The electronics at the back of a robot joint need a cover that keeps splashes out (IP44) and comes off with a hex key. The joint's barrel is 154 across and ends in a spigot of 148, 7 mm long, with an O-ring of 1.5 mm cord in a groove 146 across and 2 mm wide, centred 3 mm above the barrel's end face. Three pillars, 68 mm from the axis at 120° to each other, end 47 mm above that face and are tapped M3. The drive board is 84 across, and its cables loop up to 51 mm. The arm has no torque to spare for weight. We'll use 80 a year.

The cap slides over the spigot with a bore of 148.4. That leaves 1.2 mm for the 1.5 mm cord, a squeeze of 20 %. A square mouth would shave the ring on the way, so the bore opens with a cone of 20° over 2 mm, which ends where the groove begins.

The outside continues the barrel at 154 with a wall of 2.8. It stays straight to 54 mm, past the screws' seats, then slopes in over 18 and closes with a shallow dome, 79 mm high in all.

Three bosses come down inside to the pillars at 47 mm. Deep counterbores from above leave 5 mm for the M3 screws to clamp, so the bosses bear on the pillars and the seal isn't loaded by the screws. But the screw holes lead inside the O-ring, and water that stands in a counterbore can creep past a dry head, so the O-ring alone doesn't ensure IP44. Each head therefore goes in on a ring of silicone sealant, which closes its hole and is renewed whenever the cap has been off.

Inner bosses and a closed dome print easily in PA12 powder; at 80 a year a mould isn't worth it. Paint finishes the surface.

The bore can't stay as printed. Powder-printed PA12 varies by about 0.3 %, which is 0.45 mm here: the bore could jam on the spigot, or come out at 148.85 and leave a squeeze of only 5 %. So the first 8 mm are printed at 147.4, then turned to 148.4 +0.1/0 together with the cone, and kept free of paint. The program builds both: "blank" is the cap to print, and "result" the finished one.

CAD program (CadQuery, mm):

```python
"""Cap 32. It slides over the barrel's tail, from z = 0, and is screwed to pillars."""

import math
import cadquery as cq

RING_LEAD = (2, 20)  # length and angle of the cone in a mouth that goes over an O-ring (ISO 3601-2)
CAP_WALL = 2.8
CLEAR = {3: 3.4}
SINK = {3: 6.2}

d = 154  # barrel
tail = (148, 7)  # spigot at the cap's end: diameter, length
straight, edge, dome, screw_r, screws, pillar = 54, 18, 7, 68, 3, 40  # straight part, chamfer, dome, radius and number of its screws, their pillars' length
boss_z = tail[1] + pillar


def ring_lead(bore):
    """A cutter for the lead-in of a mouth on z = 0."""
    length, angle = RING_LEAD
    mouth_r = bore / 2 + length * math.tan(math.radians(angle))
    return (
        cq.Workplane("XZ")
        .polyline([(0, 0), (mouth_r, 0), (bore / 2, length), (0, length)])
        .close()
        .revolve(360, (0, 0), (0, 1))
    )


def form(r, wall):
    top = straight + edge + dome - wall
    brow = (r - edge + 0.4 * wall, straight + edge - wall)
    dome_r = (brow[0] ** 2 + dome**2) / (2 * dome)
    half_angle = math.asin(brow[0] / dome_r) / 2
    middle = (dome_r * math.sin(half_angle), top - dome_r + dome_r * math.cos(half_angle))
    return (
        cq.Workplane("XZ")
        .moveTo(0, 0)
        .lineTo(r, 0)
        .lineTo(r, straight - 0.6 * wall)
        .lineTo(*brow)
        .threePointArc(middle, (0, top))
        .close()
        .revolve(360, (0, 0), (0, 1))
        .faces("%CONE")
        .edges("%CIRCLE")
        .fillet(1.5)
    )


bosses = (
    cq.Workplane("XY", origin=(0, 0, boss_z))
    .polarArray(screw_r, 0, 360, screws)
    .circle(6)
    .extrude(straight)
    .intersect(form(d / 2 - 1, 1))
)

cap = (
    form(d / 2, 0)
    .cut(form(d / 2 - CAP_WALL, CAP_WALL))
    .cut(ring_lead(d - 2 * CAP_WALL))
    .union(bosses)
)

# The holes lead inside the O-ring, so each screw's head is laid in silicone sealant
cap = (
    cap.copyWorkplane(cq.Workplane("XY", origin=(0, 0, 2 * straight)))
    .polarArray(screw_r, 0, 360, screws)
    .cboreHole(CLEAR[3], SINK[3], 2 * straight - boss_z - 5, 2 * straight - boss_z)
)

result = cap
```
